Design the output end of a planetary gear motor's case, which centres in a bracket (22 mm bore, four M3 screws on a 28 mm circle) and carries two 688 bearings (8 x 16 x 5 mm), one from 1.7 mm ahead of the bracket's face to 3.3 mm behind it, the other from 4.3 to 9.3 mm behind; their inner rings are locked 1 mm apart, and the shaft should have about 0.1 mm of end play. Behind, a 36 mm ring gear has a recess 34.4 mm wide and 1.1 mm deep, its floor 9.4 mm from the bracket's face, and four M3 x 25 cap screws on a 29.5 mm circle, 45 degrees from the bracket's screws, reach threads lying 26.7 to 32.3 mm behind that face. It sees 7 N m, 80 N across the shaft 9.5 mm ahead of the face and 30 N along it, in dry rooms, with 50,000 needed a year.

Two bearings and a pilot must share one axis, so I turn this part from free-cutting steel with the pilot and both seats cut in one chucking. Steel also expands with the bearings.

The pilot is 21.9 mm across and 2 mm long, leaving 2.9 mm of wall round the front bearing. The seats are 16.01 mm, an easy fit, because only the turning inner rings need to be tight. Between them stands a 0.9 mm shoulder; against the 1 mm gap of the inner rings it leaves the 0.1 mm of end play and stops the shaft both ways.

At the back a 34.36 mm spigot, 1.2 mm long, seats on the recess floor and keeps the outer faces 0.1 mm apart. Four pockets, 6.5 mm wide and 5 mm deep, sink the 3 mm screw heads 2 mm below the bracket's face. They open at the rim. The M3 mounting threads run through all 9.4 mm.

The model, in OpenSCAD:

```openscad
// Front flange.

$fn = 96;

eps = 0.01;
M3 = 3;
M3_CLEAR = 3.2;
EDGE = 0.3;  // broken edges
CASE_D = 36;
FLANGE_L = 8.2;
PILOT_D = 21.9;  // enters a 22 mm bore in the bracket
PILOT_L = 2;
MOUNT_R = 14;  // 4 x M3, ISO 261
MOUNT_SINK_D = 3.6;
DRILL_POINT = 118;
CASE_SCREW_R = 14.75;
CASE_SCREW_ANGLE = 45;
POCKET_W = 6.5;
POCKET_DEPTH = 5;
POCKET_EDGE = 0.4;
SPIGOT_D = 34.36;
SPIGOT_L = 1.2;
BEARING_W = 5;
BEARING_SEAT = 16.01;
SHOULDER_D = 14.4;  // between the outer rings
SHOULDER_L = 0.9;
BEARING_GAP = 1;  // a spacer between the inner rings stops the press, and leaves 0.1 of end play at the shoulder
BEARING_Z = [EDGE - PILOT_L, EDGE - PILOT_L + BEARING_W + BEARING_GAP];
SHOULDER_Z = BEARING_Z[1] - SHOULDER_L;

back = FLANGE_L + SPIGOT_L;

module body() {
    rotate_extrude()
        polygon([
            [BEARING_SEAT / 2 + EDGE, -PILOT_L],
            [PILOT_D / 2 - EDGE, -PILOT_L],
            [PILOT_D / 2, -PILOT_L + EDGE],
            [PILOT_D / 2, 0],
            [CASE_D / 2 - EDGE, 0],
            [CASE_D / 2, EDGE],
            [CASE_D / 2, FLANGE_L - EDGE],
            [CASE_D / 2 - EDGE, FLANGE_L],
            [SPIGOT_D / 2, FLANGE_L],
            [SPIGOT_D / 2, back - EDGE],
            [SPIGOT_D / 2 - EDGE, back],
            [BEARING_SEAT / 2 + EDGE, back],
            [BEARING_SEAT / 2, back - EDGE],
            [BEARING_SEAT / 2, BEARING_Z[1]],
            [SHOULDER_D / 2, BEARING_Z[1]],
            [SHOULDER_D / 2, SHOULDER_Z],
            [BEARING_SEAT / 2, SHOULDER_Z],
            [BEARING_SEAT / 2, -PILOT_L + EDGE]
        ]);
}

// A round-ended slot, open outward along +x.
module slot(depth, d1, d2) {
    hull()
        for (x = [0, POCKET_W])
            translate([x, 0, -eps])
                cylinder(h = depth + eps, d1 = d1, d2 = d2);
}

module case_screw() {
    // pocket, and its eased edge
    slot(POCKET_DEPTH, POCKET_W, POCKET_W);
    slot(POCKET_EDGE, POCKET_W + 2 * (POCKET_EDGE + eps), POCKET_W);
    translate([0, 0, -eps])
        cylinder(h = back + 2 * eps, d = M3_CLEAR);
}

module mount_hole() {
    slope = tan(DRILL_POINT / 2);
    translate([0, 0, -eps]) {
        cylinder(h = back + 2 * eps, d = M3);
        cylinder(h = MOUNT_SINK_D / 2 / slope + eps, r1 = MOUNT_SINK_D / 2 + eps * slope, r2 = 0);
    }
}

difference() {
    body();
    for (i = [0:3]) {
        rotate([0, 0, CASE_SCREW_ANGLE + i * 90])
            translate([CASE_SCREW_R, 0, 0])
                case_screw();
        rotate([0, 0, i * 90])
            translate([MOUNT_R, 0, 0])
                mount_hole();
    }
}
```
